The control antenna of our quadcopter has to lie across the tail, just behind the metal floor plate. Design what holds it there. Take the floor's top face as height 0, and y from the craft's middle toward the tail.

Two 5 mm round standoffs rise from the floor at x ±12, y 75.5, each on a washer 0.5 mm thick. The floor ends at y 79.5. Another bracket slides over the same standoffs and rests on yours at height 6.5.

The antenna's middle is a plastic rod, 5 mm thick and 26 mm long, lying along x with its axis at y 84.5, height -2. Its cable leaves the centre toward the nose, so keep x ±4 open there. The antenna weighs 3.4 g, gets torn out in crashes, and should go back in by hand from below without tools. 300 a year.

Nothing here carries much load. The part must hold a rod, let it go in a crash and take it back, so I use two snap clips on a bridge between two sleeves.

The sleeves have 5.3 mm bores, slide over the standoffs, and are 6 mm high, filling the height up to the next bracket. No screws are needed. A bridge 3 mm thick reaches back past the floor's edge.

The clips are 6 mm wide, from x 6 to 12, which keeps the middle free for the cable and grips the rod near its ends. Each mouth opens downward and narrows to 4.4 mm, so each arm gives 0.3 mm as the rod passes. Slots beside a central stop lengthen the 1.2 mm arms. With at least 6 mm of free length, the strain is about 1.5%, which PETG stands.

At 300 a year it is printed, lying on its side on supports. The layers then run round the clips, and bending doesn't pull them apart.

The model, in CadQuery:

```python
"""Antenna holder. Two clips for the T antenna, hung from the tail standoffs. Drawn with z = 0 at the sleeves' foot, on the washers, 0.5 above the floor"""

import cadquery as cq

SKID_H = 5.5
ARM_T = 5.5
PLATE_T = 2
POST_D = 5
SHIM_T = 0.5
Z_ARM = SKID_H
Z_MOTOR = Z_ARM + ARM_T
Z_FLOOR = Z_MOTOR + PLATE_T
TAIL_POST = (12, 75.5)
TEE_AT = (0, 84.5, 11)
TEE_HUB = (5, 26)
SLEEVE_D, PRINT_PLAY, HOLDER_H = 8.4, 0.3, 6
BRIDGE_Y, BRIDGE_W, BRIDGE_T, CLIP_W, CLIP_WALL, CLIP_BARB, CLIP_LIP = 80.5, 6, 3, 6, 1.2, 0.3, 3


def pair(*spots):
    return [(side * x, y) for x, y in spots for side in (-1, 1)]


def sleeves(height):
    """Two tubes that slide over the tail standoffs."""
    return cq.Workplane("XY").pushPoints(pair(TAIL_POST)).circle(SLEEVE_D / 2).extrude(height)


y, z = TEE_AT[1], TEE_AT[2] - Z_FLOOR - SHIM_T
r = TEE_HUB[0] / 2
mouth = [(r - CLIP_BARB, 0), (r - CLIP_BARB, 1 - CLIP_LIP), (r + CLIP_BARB, -CLIP_LIP)]

bridge = (
    cq.Workplane("XY", origin=(0, BRIDGE_Y, HOLDER_H - BRIDGE_T))
    .box(2 * TAIL_POST[0], BRIDGE_W, BRIDGE_T, centered=(True, True, False))
)

section = cq.Workplane("YZ", origin=(TAIL_POST[0] - CLIP_W / 2, y, z))
blank = (
    section.center(0, (HOLDER_H - z - CLIP_LIP) / 2)
    .rect(2 * (r + CLIP_WALL), HOLDER_H - z + CLIP_LIP)
    .extrude(CLIP_W / 2, both=True)
)
seat = (
    section.moveTo(-r, HOLDER_H)
    .lineTo(-r, 0)
    .threePointArc((0, -r), (r, 0))
    .lineTo(r, HOLDER_H)
    .close()
    .extrude(CLIP_W / 2, both=True)
)
entry = (
    section.polyline([(-v, w) for v, w in mouth] + mouth[::-1])
    .close()
    .extrude(CLIP_W / 2, both=True)
)
# the stop between the two arms
stop = (
    section.center(0, r + (HOLDER_H - r + 0.5) / 2)
    .rect(2 * r - 2, HOLDER_H - r + 0.5)
    .extrude(CLIP_W / 2, both=True)
)
clip = blank.cut(seat).cut(entry).union(stop)

holder = (
    sleeves(HOLDER_H)
    .union(bridge)
    .union(clip)
    .union(clip.mirror("YZ"))
    .copyWorkplane(cq.Workplane("XY", origin=(0, 0, HOLDER_H)))
    .pushPoints(pair(TAIL_POST))
    .hole(POST_D + PRINT_PLAY)
)

result = holder
```
